The slider of a small auxiliary switch is pushed down by a coil spring. Design the cover that holds the spring's upper end and guides the slider's stem.

The cover lies on a flat steel flange, 3 mm thick, with a square opening of 22 × 22 mm through which slider and spring are fitted. The centre of that opening is the datum. Two M3 threads lie 17 mm to either side of it. The stem is round, 9 mm in diameter, and slides 11.2 mm through the cover. The spring is 15 mm outside, of 1.2 mm wire, stands round the stem and pushes up with 17 to 28 N. It must not escape through the stem's hole or jam the stem.

It sits in dusty cabinet air and works up to 300 times an hour; 1,000 a year.

A flat plate is enough: 46 × 24 mm, laser-cut from 3 mm DC01 sheet and zinc-plated.

The stem's hole is 9.6 mm, which leaves 0.3 mm all round, so dust doesn't bind the stem but it still stays upright. The spring's bore is 12.6 mm, so its end coil rests on solid steel with 1.5 mm to spare inside.

The 24 mm width covers the 22 mm opening by 1 mm on each side. Two 3.4 mm holes at ±17 mm take the M3 screws, with over 4 mm of flange between each hole and the opening. The corners have a 3 mm radius.

Taken as a beam between the screws, the plate carries 28 N × 34 mm / 4 = 238 Nmm. At the stem's hole that is 238 / 21.6 = 11 MPa, so it hardly bends.

CAD program (build123d, mm):

```python
"""Keeper."""

from build123d import *

CLEAR = {3: 3.4, 5: 5.5, 6: 6.6, 8: 9, 10: 11, 16: 17.5}  # ISO 273 clearance holes
GUIDE_T = 3
KEEPER, KEEPER_SCREW = (46, 24), 17
SLIDER_PLAY = 0.3
STEM_D = 9

with BuildPart() as keeper:
    with BuildSketch():
        RectangleRounded(*KEEPER, 3)
        Circle(STEM_D / 2 + SLIDER_PLAY, mode=Mode.SUBTRACT)
        with GridLocations(2 * KEEPER_SCREW, 0, 2, 1):
            Circle(CLEAR[3] / 2, mode=Mode.SUBTRACT)
    extrude(amount=GUIDE_T)

result = keeper.part
```
